In the elbow drive of a robot arm this part closes the motor's can, holds the rotor's rear bearing and carries the brake. On the motor's axis, with z 0 at the can's end face and z rising into the motor, the can is 89.6 mm across with a 70.04 mm bore and is held by four M4 screws on an 80 mm circle at 45°; the bearing, 25 × 37 × 7 mm, lies from z −7 to 0, and the 71 mm brake sits at z −9 on three M3 screws on a 63 mm circle at 60°, 180° and 300°, which reach up to 10 mm in. The windings begin at z 4.5, and their 3.5 mm lead leaves by a notch through the can's wall at 0°, 5 mm wide and open from z 0 to 8, and must pass the brake there, inside a 90 mm bore; the shaft turns at 3,000 rpm, the brake holds 1.6 N m, and ten are needed yearly.

Everything here is round and must share one axis, so I turn it from 6061 bar. The 70 mm spigot, 2 mm high, has 0.04 mm of play in the can. The 37.04 mm bearing seat opens on the same face. Both are cut in one chucking, so the bearing runs true to the can. The small play in the seat is for adhesive.

Behind the bearing a lip 1.5 mm wide and 2 mm thick stops it from moving toward the brake. With the bearing's 7 mm it makes the 9 mm that the brake's position asks for.

The M3 threads run on through the spigot and are 11 mm long, enough for screws that reach in 10. The brake's 1.6 N m on a 31.5 mm radius is only 17 N a screw.

The lead's 4.5 mm hole sits at a radius of 38.25 mm. It clears the brake's edge by 0.5 mm and stays within the 90 mm bore.

The model, in build123d:

```python
"""J3 end shield. Here z 0 is the reducer's seat; the can's end face, z 0 in the brief, lies at z -65.5."""

import math
from types import SimpleNamespace as Sizes
from build123d import *

X, Y, Z = Vector(1, 0, 0), Vector(0, 1, 0), Vector(0, 0, 1)
ADD, CUT = Mode.ADD, Mode.SUBTRACT
CLEAR = {2.5: 2.9, 3: 3.4, 4: 4.5, 5: 5.5, 6: 6.6, 8: 9, 10: 11, 12: 13.5}
LEAD_IN = 0.5  # chamfer on seats and spigots
PLAY = 0.04  # of a spigot or a bonded seat
BRACKET = 3


def circle(d, count, start=0):
    turns = [math.radians(start + 360 * k / count) for k in range(count)]
    return [(d / 2 * math.cos(a), d / 2 * math.sin(a)) for a in turns]


def on_z(z, spots):
    return [(x, y, z) for x, y in spots]


def at(point, z=Z, x=None):
    """A place with its z axis along z."""
    return Plane(point, x_dir=x or (Y if abs(Vector(z).X) > 0.9 else X), z_dir=z).location


CONNECTORS = {"Motor": Sizes(wide=10, high=10, level=6, length=16), "Small motor": Sizes(wide=7, high=7, level=4.5, length=12), "Signal": Sizes(wide=7, high=4, level=6, length=10)}
SOCKET_SIDE = 1.5


def drive(name, size, ratio, torque, flange, body, out, inner, motor=None, tie=None, bearing=None, brake=None, grams=()):
    """The catalogue sizes of one joint's reducer, motor, rear bearing and brake, and the levels of its stack below the reducer's seat."""
    j = Sizes(name=name, size=size, ratio=ratio, torque=torque, grams=grams)
    j.od, j.flange_t, j.pcd, j.count, j.m = flange
    j.body, j.depth, j.flange_room = *body, j.od + 3
    j.out_d, j.out_z, j.out_pcd, j.out_count, j.out_m = out
    j.bore, j.shaft, j.in_d, j.in_pcd, j.in_m, j.liner = inner
    j.flange_screws, j.out_screws = circle(j.pcd, j.count, 180 / j.count), circle(j.out_pcd, j.out_count, 180 / j.out_count)
    j.in_screws, j.input = circle(j.in_pcd, 4), -j.depth - 7
    j.liner_hole, j.motor = j.liner, motor
    if motor:
        j.stator, j.stack, j.gap, j.rotor_bore, j.coil, j.motor_torque = motor
        j.ties, j.tie_m = circle(tie[0], 4, 45), tie[1]
        j.journal, j.bearing_od, j.bearing_w, j.shaft_bore = bearing
        j.tight = 0.02 if j.journal >= 30 else 0.01  # of the ground journal in its bearing
        j.brake_d, j.brake_l, j.brake_screws, j.brake_m, j.brake_torque = *brake[:2], circle(brake[2], 3, 60), *brake[3:]
        j.stack_z = j.input - 4
        j.hub_end = j.stack_z - j.stack - 2
        j.can_end = j.stack_z - j.stack - 9
        j.shield_end = j.can_end - 9
        j.brake_end = j.shield_end - j.brake_l
        j.end, j.ring_seat = j.brake_end - 7, j.brake_end - 0.8
        j.lead_hole = 4.5 if j.liner else 3.4
        j.lead_r = (max(j.stator, j.brake_d) + j.lead_hole) / 2 + 0.5
        j.board_end = j.brake_end - 6.6
        j.plate_top = j.board_end - 4
        j.plate_end = j.plate_top - BRACKET
        j.power, j.mouth = "Motor" if j.motor_torque > 1 else "Small motor", 6 if j.liner else -2
        j.sockets = {j.power: j.liner / 2 + 2 + SOCKET_SIDE + CONNECTORS[j.power].wide / 2, "Signal": -j.journal / 2 - 6}
    return j


J3 = drive("J3", 25, 120, 140, (115, 9, 102, 12, 4), (90, 27.5), (76, 21, 57, 12, 4), (29, 35, 42, 35.5, 3, 18), (70, 18, 53, 42, 4.5, 1.25), (80, 4), (25, 37, 7, 20), (71, 15, 63, 3, 1.6), (1428, 420, 200, 250, 95, 330))


def rounded(corners):
    """A flat face in x and y through corners (x, y) or (x, y, radius)."""
    points, runs = [Vector(*c[:2]) for c in corners], []
    for k, (p, c) in enumerate(zip(points, corners)):
        if len(c) < 3 or not c[2]:
            runs.append((p, None, p))
            continue
        a, b = (points[k - 1] - p).normalized(), (points[(k + 1) % len(points)] - p).normalized()
        half = math.acos(a.dot(b)) / 2
        runs.append((p + a * c[2] / math.tan(half), p + (a + b).normalized() * (c[2] / math.sin(half) - c[2]), p + b * c[2] / math.tan(half)))
    edges = []
    for (start, middle, end), (onward, _, _) in zip(runs, runs[1:] + runs[:1]):
        if middle is not None:
            edges.append(Edge.make_three_point_arc(start, middle, end))
        if (onward - end).length > 1e-6:
            edges.append(Edge.make_line(end, onward))
    return Face(Wire(edges))


def sketch(way, level, corners):
    """An outline square to "x" (in y and z), "y" (in x and z) or "z" (in x and y)."""
    return {"x": Plane.YZ.offset(level), "y": Plane.XZ.offset(-level), "z": Plane.XY.offset(level)}[way] * rounded(corners)


def rods(d, points, way, length, mode=ADD):
    with Locations(*[at(Vector(p) + way * length / 2, way) for p in points]):
        Cylinder(d / 2, length, mode=mode)


def holes(d, points, way, depth):
    rods(d, points, way, depth, CUT)


def turned(profile, mode=ADD, place=Location()):
    """A profile of (radius, z) revolved about the z axis of a place."""
    revolve(place * sketch("y", 0, profile), Axis.Z.located(place), mode=mode)


SPIGOT = 2


def end_shield_profile(j):
    c, r, spigot, bore, top = LEAD_IN, j.body / 2 - 0.2, (j.stator - PLAY * (j.stator > 100)) / 2, (j.bearing_od + PLAY) / 2, j.can_end + SPIGOT
    return [(r, j.shield_end), (r, j.can_end), (spigot, j.can_end), (spigot, top - c), (spigot - c, top), (bore + c, top), (bore, top - c), (bore, j.can_end - j.bearing_w), (bore - 1.5, j.can_end - j.bearing_w), (bore - 1.5, j.shield_end)]


j = J3

with BuildPart() as shield:
    turned(end_shield_profile(j))
    holes(CLEAR[j.tie_m], on_z(j.shield_end, j.ties), Z, j.can_end - j.shield_end)
    holes(j.lead_hole, [(j.lead_r, 0, j.shield_end)], Z, j.can_end - j.shield_end)
    holes(j.brake_m, on_z(j.shield_end, j.brake_screws), Z, j.can_end + SPIGOT - j.shield_end)

result = shield.part
```
